- Carries a small spray pump under a drone's nose.
- Datum: the centreline of a cross rail that lies on top of this part. Dimensions are to either side of the drone's middle, then ahead of or behind the rail.
- Rail: two M4 screws from below, at ±22 on the line.
- Pump: four M4 spacers hang below, at ±38, 23 ahead and 29 behind.
- Body: two M4 spacers come down from above, at ±24, 49 behind.
- A camera's brackets begin 32 ahead of the line.
- The pump with fittings and flow meter weighs 0.7 kg; allow 3 g for landings.
- Wet with spray; 500 a year.

All eight fixings lie at one level, so a flat sheet does the job without a bend or a tool. It is laser-cut from 2 mm 6061-T6, tumbled and painted.

The outline is 92 x 87 mm with 6 mm corners. It stops 30 mm ahead of the rail, which leaves 2 mm to the camera's brackets, and reaches 57 mm behind it to take in the body spacers.

At 3 g the pump group pulls with about 21 N. Even if all of that hung from the rear pump spacers, 29 mm from the rail, the section through the rail screws would see 21 x 29 / 55 mm³ = 11 MPa.

Every hole is 4.5 mm, which gives the M4 screws play to take up scatter between rail, pump and body.

CAD program (OpenSCAD, mm):

```openscad
// Pump plate. The rail's centreline is at y = -209, ahead is toward -y, and the rail lies on the upper face, z = 2.

$fn = 96;

CLEAR_4 = 4.5;
SHEET = 2;
RAIL_Y = -209;
PUMP_PILLARS = [for (x = [-38, 38], y = [-232, -180]) [x, y]];
PLATE_PILLARS = [[-24, -160], [24, -160]];
RAIL_SCREWS_X = [-22, 22];
eps = 0.01;

module oblong(u0, u1, v0, v1, radius) {
    offset(r = radius)
        translate([u0 + radius, v0 + radius])
            square([u1 - u0 - 2 * radius, v1 - v0 - 2 * radius]);
}

module pierce(d, places, thickness) {
    for (place = places)
        translate([place[0], place[1], -eps])
            cylinder(d = d, h = thickness + 2 * eps);
}

difference() {
    linear_extrude(SHEET)
        oblong(-46, 46, -239, -152, 6);
    pierce(CLEAR_4, concat(PUMP_PILLARS, PLATE_PILLARS, [for (x = RAIL_SCREWS_X) [x, RAIL_Y]]), SHEET);
}
```
